One finger must release the hinged grille of a cabinet fan, and shutting the grille must catch it again by itself. Yearly need: 100,000.

Measure y up from the centre of the wall's cut-out and z outward from the wall.

- Grille window: 20.4 mm wide, y = 88.2 to 118, face at z = 25.
- Grille rim: 1.2 mm high and 2.4 mm wide, it meets the window's sides at about y = 96.5. The latch carries it across.
- Anchor: a 2 mm bar with its upper face at y = 111.8, from z = 11 to 19.2, and a wall at y = 118 that ends at z = 11.
- Frame catch: a 2 mm wall, y = 104.5 to 106.5, with a window 22 mm wide from z = 5 to 8. The grille is held behind the edge at z = 8.
- The grille stops the release movement at 7°.
- Finger force 15 N at most, at -10 to 50 °C. No tools and no loose parts.

A separate spring would be one more piece to fit, so the latch's own face bends. Between the anchor and the hook's arm it is 1.5 mm thick and free for 12 mm. At 7° (0.122 rad) the mean strain is 0.75 x 0.122 / 12 = 0.8%. A pull at the lip bends the anchor's end most: it is 25.8 mm from the lip, the middle of the bend 19.8 mm, so the strain there is 1.3 times the mean, or 1.0%, which polycarbonate takes repeatedly.

With 2,300 MPa and a 20 mm width, that bend needs 130 N mm. The finger lip is 20 mm from the bend, so it lifts at about 7 N.

The hook reaches 1.2 mm behind the catch. Its rear side is a ramp, which pushes the arm aside as the grille shuts. Above the bend, one prong sits on the bar and a second snaps behind the wall at y = 118, so it clips in from the front.

The side view is one profile. It is injection moulded with the halves drawing sideways, and one slide shapes the face.

The model, in CadQuery:

```python
"""Latch. The face is the spring: it bends between the anchor above and the hook arm."""

import math

import cadquery as cq

FRONT = 25
WALL = 2
PLAY = 0.2
RIB_DRAFT = 0.6
SLATS = 17
PITCH = 13.3
FIRST_SLAT = -109
TIPS = [FIRST_SLAT + k * PITCH for k in range(-1, SLATS)]  # the lowest is the bottom rail's
RAIL_Y = 118
RIM_Y = 96.5
RIM_H = 1.2
LATCH_W = 20
CATCH_Y = 106.5
CATCH_Z = 8
LEAF, HOOK, ARM_Y, ARM_T = 1.5, 1.4, CATCH_Y - WALL - PLAY, 2.2  # the latch's spring and hook
SOCKET_Y, SOCKET_Z, BAR_Z = 111.8, 11, 19.2  # the latch's anchor
FROM_FOOT = (True, False, False)

top, back, lip, hook = RAIL_Y - 0.1, FRONT - LEAF, TIPS[-2], CATCH_Z + 0.05
points = [
    (lip - 2, FRONT + 3), (lip - 2, FRONT - 1.5), (RIM_Y - 2, FRONT - 4), (RIM_Y, FRONT - 4), (RIM_Y + 1.5, back - 0.5),
    (ARM_Y - ARM_T, back - 0.5), (ARM_Y - ARM_T, hook - 3.2), (ARM_Y - 0.3, hook - 3.2), (ARM_Y + HOOK, hook - 1.1), (ARM_Y + HOOK, hook - 0.5),
    (ARM_Y, hook), (ARM_Y, back), (top - 1.6, back), (top - 1.6, BAR_Z + 2.3), (SOCKET_Y - 1.1, BAR_Z + 2.3), (SOCKET_Y - 1.1, BAR_Z),
    (SOCKET_Y, BAR_Z), (SOCKET_Y, SOCKET_Z), (SOCKET_Y + ARM_T, SOCKET_Z), (SOCKET_Y + ARM_T, BAR_Z), (top - 1.3, BAR_Z),
    (top - 1.3, SOCKET_Z - 2.5), (top - 0.1, SOCKET_Z - 2.5), (top + 0.6, SOCKET_Z - 0.7), (top + 0.6, SOCKET_Z - PLAY), (top, SOCKET_Z - PLAY), (top, FRONT + 3),
]

# half the width, drafted with sharp corners, then mirrored
half_w = LATCH_W / 2 + 1
middle = cq.Wire.makePolygon([cq.Vector(0, y, z) for y, z in points], close=True)
side = middle.offset2D(-half_w * math.tan(math.radians(RIB_DRAFT)), "intersection")[0]
half = cq.Solid.makeLoft([middle, side.moved(cq.Location((half_w, 0, 0)))], True)
latch = cq.Workplane(obj=half).mirror("YZ", union=True)

# face, the bead that carries the rim across, and the finger lip
face = (
    cq.Workplane("YZ")
    .polyline([(lip + 0.8, FRONT), (lip, FRONT), (lip - 1, 0), (top + 2, 0), (top + 2, FRONT - 1.8), (top - 1.2, FRONT), (RIM_Y + 1.7, FRONT)])
    .threePointArc((RIM_Y, FRONT + RIM_H), (RIM_Y - 1.4, FRONT + 0.2))
    .lineTo(RIM_Y - 1.6, FRONT - 1.8)
    .radiusArc((lip + 0.8, FRONT), -16)
    .close()
    .extrude(LATCH_W, both=True)
)

foot = cq.Workplane("XY", origin=(0, lip - 5, 0))
outline = (
    foot.box(LATCH_W, top + 0.1 - lip + 5, FRONT + 3, centered=FROM_FOOT)
    .edges("|Z")
    .fillet(2)
    .union(foot.box(LATCH_W - 6, 40, FRONT + 3, centered=FROM_FOOT, combine=False))
)

result = latch.intersect(face).intersect(outline)
```
